- Ties the two side plates of a lifting boom's tail, and is the face that meets an end-stop buffer.
- Datum: the boom's pivot and centre line. The side plates are 6.35 thick, with inner faces 101.6 apart.
- The buffer is polyurethane, 63 across. It meets the web square, 130 behind the pivot and 52 from the centre line; a second web does the same on the other side of the line.
- Near there the plates' edges lie at least 55 from the line. A hub of 88.9 diameter sits on the pivot.
- Worst load is 28 kN: an 11.3 kN cylinder on a 0.32 m lever, stopped at 0.13 m.
- 120 a year.

The web is a short beam between two plates with a buffer in its middle. It is a plain rectangle, 80 by 101.6, laser-cut from 15.88 mm S355 and welded to both plates.

The 80 length leaves 8.5 of steel beyond the buffer at each end and ends 45 short of the hub. If the welds gave no fixity, 28 kN spread over the buffer's 63 would bend it with 14 kN × 35 mm = 490 N m. Over a section of 80×15.88²/6 = 3,360 mm³ that makes 146 MPa, well under the yield of S355. The contact face lies inside the side plates' edges, which leaves a corner for the weld.

The model, in OpenSCAD:

```openscad
// Tail web, drawn about the middle of the face that meets the buffer; x runs along the boom, z toward its centre line.

$fn = 96;

T16 = 15.88;
TAIL_WEB_T = T16;
BOOM_W = 101.6;
TAIL_WEB_L = 80;

module oblong(width, height, radius, thickness) {
    linear_extrude(thickness)
        offset(r = radius)
            square([width - 2 * radius, height - 2 * radius], center = true);
}

oblong(TAIL_WEB_L, BOOM_W, 2, TAIL_WEB_T);
```
